Two of these guide a foot carriage that slides out of a therapy bed's hollow beam. 300 a year.

- Beam: welded steel tube, 94 × 54 mm inside, with the usual size tolerance and a weld seam inside one wall.
- Datum: the tube's middle; x across the 94, y down, z inward from the block's front.
- Rods: two, 19.96 mm, chromed, at x = ±33, y = 0. Travel 150 mm at 6 mm/s, without lubrication.
- Between them a fixed actuator of 37.6 mm diameter.
- Holes in the beam for M5 screws: side wall at x = 47, y = ±18, z = 66; lower wall at x = ±29.5, z = 40.
- The second block begins 107 mm behind the first.
- Load: 110 N m about x and 61 N m about y, when a child stands on one foot.

Acetal runs dry on chromed steel, so the block is bearing and housing in one. It is milled from plate, with both rod bores reamed in one set-up to 20.15 mm, which leaves about 0.2 mm of play.

A block that filled the tube would jam on its tolerance. This one is 92 × 52.4 mm, so it goes in with 2 mm and 1.6 mm to spare. Screws then draw it against one side wall and the lower wall, which locate both blocks alike. Shallow hollows, 1.5 mm deep, in the middle of three faces let a weld seam pass.

The middle bore is 38 mm, clear of the actuator. It leaves webs of 3.9 mm beside the rods.

Length is 80 mm. With block centres 107 mm apart, 110 N m puts about 1,030 N on each block, and 61 N m another 570 N sideways. Over two rods of 20 × 80 mm that is under 0.4 MPa on average. The side wall's M5 threads sit in the thick corners; the lower wall's are 14 mm deep and stop about 3 mm short of the rod bores.

The model, in OpenSCAD:

```openscad
// Guide block.

$fn = 96;

TUBE_WALL = 3;
SPINE_W = 100;
SPINE_H = 60;
GUIDE_D = 20;
GUIDE_X = 33;
GUIDE_BLOCK_L = 80;
GUIDE_SCREW_AT = 66;
GUIDE_SCREW_W = 18;
// room for the tube's tolerance and its weld seam
GUIDE_PLAY = [2, 1.6];
SEAM_RELIEF = [12, 1.5];
SEAT_SCREW_X = 29.5;
CORNER_R = 4;
eps = 0.01;

wall = SPINE_W / 2 - TUBE_WALL;
floor_y = SPINE_H / 2 - TUBE_WALL;
right = GUIDE_PLAY[0] - wall;
top = GUIDE_PLAY[1] - floor_y;
r = SEAM_RELIEF[0];
deep = SEAM_RELIEF[1];

// A hole from its mouth at the origin, up along z.
module drill(d, depth) {
    translate([0, 0, -eps])
        cylinder(d = d, h = depth + eps);
}

module profile() {
    difference() {
        offset(r = CORNER_R)
            translate([right + CORNER_R, top + CORNER_R])
                square([wall - right - 2 * CORNER_R, floor_y - top - 2 * CORNER_R]);
        for (p = [[0, top - r + deep], [0, floor_y + r - deep], [wall + r - deep, 0]])
            translate(p)
                circle(r);
        circle(19);
        for (s = [-1, 1])
            translate([s * GUIDE_X, 0])
                circle(GUIDE_D / 2 + 0.075);
    }
}

difference() {
    linear_extrude(GUIDE_BLOCK_L)
        profile();
    for (s = [-1, 1]) {
        translate([wall, s * GUIDE_SCREW_W, GUIDE_SCREW_AT])
            rotate([0, -90, 0])
                drill(5, 18);
        translate([s * SEAT_SCREW_X, floor_y, GUIDE_BLOCK_L / 2])
            rotate([90, 0, 0])
                drill(5, 14);
    }
}
```
